- First reduction gear of a toy robot's small gearboxes. It takes the motor's pinion down 3:1 and drives the next wheel.
- It turns freely on a fixed steel pin, 2 mm across, between two faces 5.8 mm apart. Heights below count from 0.1 mm above the lower face.
- Motor pinion: module 0.5, 20°, 9 teeth, profile shift +0.3, 9.0 mm from the pin, from −0.4 to 2.6 mm.
- Next wheel: module 0.5, 30 teeth, profile shift −0.3, 9.75 mm from the pin, from 2.7 to 4.9 mm.
- The motor gives 0.48 mN·m at 3,700 rpm and stalls at 2.35 mN·m. Stalls will happen in play.
- Indoor use, greased once for life, and quiet.
- 300,000 a year.

A 3:1 step from 9 teeth needs 27, and the 9.75 mm centre distance leaves 9 teeth to meet the wheel of 30. I mould both toothed rings as one acetal piece, which runs well on steel and needs no joint between them.

The large ring is 2.2 mm thick, so it stays 0.5 mm below the next wheel, which reaches over it. The small ring carries on to 5.6 mm and leaves 0.2 mm of end play. The bore is 2.1 mm.

Nine teeth would be badly undercut at standard proportions. A shift of +0.3 thickens their roots, and −0.3 on the large ring keeps the standard centre distance.

At stall the small teeth carry 2.35 × 3 × 0.88 / 2.25 = 2.8 N. Over 2.2 mm of shared width, with a form factor of 0.25, that is about 10 MPa, which acetal stands easily. The mould is a straight pull along the bore.

The part in CadQuery (millimetres):

```python
"""First gear."""

import math
import cadquery as cq

MODULE, SHIFT, BACKLASH, SHAFT = 0.5, 0.3, 0.08, 2
FIRST = (27, 9)
DISC = 2.2
GEAR_LONG = 5.6


def polar(radius, angle):
    return radius * math.cos(math.radians(angle)), radius * math.sin(math.radians(angle))


def toothed(teeth, shift, height):
    """An involute wheel of 20 degrees with a tooth on +x."""
    pitch, pressure = MODULE * teeth / 2, math.radians(20)
    base, root, tip = pitch * math.cos(pressure), pitch - MODULE * (1.25 - shift), pitch + MODULE * (1 + shift - 0.12 * (shift > 0))

    def involute(r):
        a = math.acos(min(base / r, 1))
        return math.tan(a) - a

    def half(r):
        thickness = MODULE * (math.pi / 2 + 2 * shift * math.tan(pressure)) - BACKLASH / 2
        return math.degrees(thickness / (2 * pitch) + involute(pitch) - involute(r))

    def at(r, way, k):
        return polar(r, 360 * k / teeth + way * half(r))

    start = max(base, root)
    middle = start + 0.45 * (tip - start)
    wheel = cq.Workplane("XY").moveTo(*at(root, -1, 0))
    for k in range(teeth):
        if start > root:
            wheel = wheel.lineTo(*at(start, -1, k))
        wheel = (
            wheel.threePointArc(at(middle, -1, k), at(tip, -1, k))
            .lineTo(*at(tip, 1, k))
            .threePointArc(at(middle, 1, k), at(start, 1, k))
        )
        if start > root:
            wheel = wheel.lineTo(*at(root, 1, k))
        if k < teeth - 1:
            wheel = wheel.lineTo(*at(root, -1, k + 1))
    return wheel.close().extrude(height)


def compound_gear(teeth):
    disc = toothed(teeth[0], -SHIFT, DISC)
    pinion = toothed(teeth[1], SHIFT, GEAR_LONG - DISC).translate((0, 0, DISC))
    bore = cq.Workplane("XY").circle((SHAFT + 0.1) / 2).extrude(3 * GEAR_LONG / 2, both=True)
    return disc.union(pinion).cut(bore)


result = compound_gear(FIRST)
```
